- This part turns with a robot's neck. It ends the turn at about 65 degrees each way and tells a switch when the head faces ahead.
- Datum: the neck's axis and the lower face of the clamp ring above; 0 degrees is ahead.
- Clamp ring above: 47 mm outside, 28 mm bore. A magnet hub of 52 mm is clamped below. At most 2.2 mm is free between them.
- Three M3 screws pass through at 17 mm radius, at 60, 180 and 300 degrees.
- A 27.6 mm cable tube passes through the middle.
- Two fixed round posts, 12.7 mm in diameter, stand at 48 mm radius and 80 degrees each side.
- An inductive switch, range 4 mm on steel, is centred at 44 mm radius, straight ahead. Its face lies 3.5 mm below the datum.
- Load: 3 N m from the drive at a stop.
- Indoors; 40 a year.

One flat finger can do both jobs. It must be steel for the switch to see it at full range, so the plate is laser-cut from 1.9 mm sheet, tumbled and zinc plated. That leaves about 1.6 mm to the switch's face.

The finger is 12 mm wide and reaches 54 mm from the axis, past the posts' centres. Half its width plus the post's radius is 12.35 mm, and asin(12.35 / 48) is 15 degrees, so it stops at 80 − 15 = 65 degrees.

At 3 N m the post pushes with about 65 N. Where the finger begins to widen, 8.4 mm further in, that bends it with about 12 MPa in its own plane. From there it flares into a 52 mm disc. The disc has a 28 mm hole for the cable tube and three 3.2 mm screw holes.

The model, in build123d:

```python
"""Limit plate. Its lower face is z = 0, so the datum lies at z = 1.9; the finger points ahead, along x."""

import math
from build123d import *

GAUGE_14 = 1.9
RETAINER_SCREW_R = 17
STOP_POST_R = 48


def cos(degrees):
    return math.cos(math.radians(degrees))


def sin(degrees):
    return math.sin(math.radians(degrees))


def polar(radius, degrees):
    return radius * cos(degrees), radius * sin(degrees)


def circle_of(radius, count, first=0):
    return [polar(radius, first + 360 * k / count) for k in range(count)]


def rounded(points, radius):
    with BuildSketch() as sketch:
        with BuildLine():
            FilletPolyline(points, radius=radius, close=True)
        make_face()
    return sketch.sketch


with BuildPart() as part:
    with BuildSketch():
        Circle(26)
        finger = [(16, 15), (STOP_POST_R - 10, 6), (STOP_POST_R + 6, 6)]  # it meets the stop posts and works the home switch
        add(rounded([(x, -y) for x, y in finger] + finger[::-1], 2))
        Circle(14, mode=Mode.SUBTRACT)
        with Locations(circle_of(RETAINER_SCREW_R, 3, 60)):
            Circle(1.6, mode=Mode.SUBTRACT)
    extrude(amount=GAUGE_14)

result = part.part
```
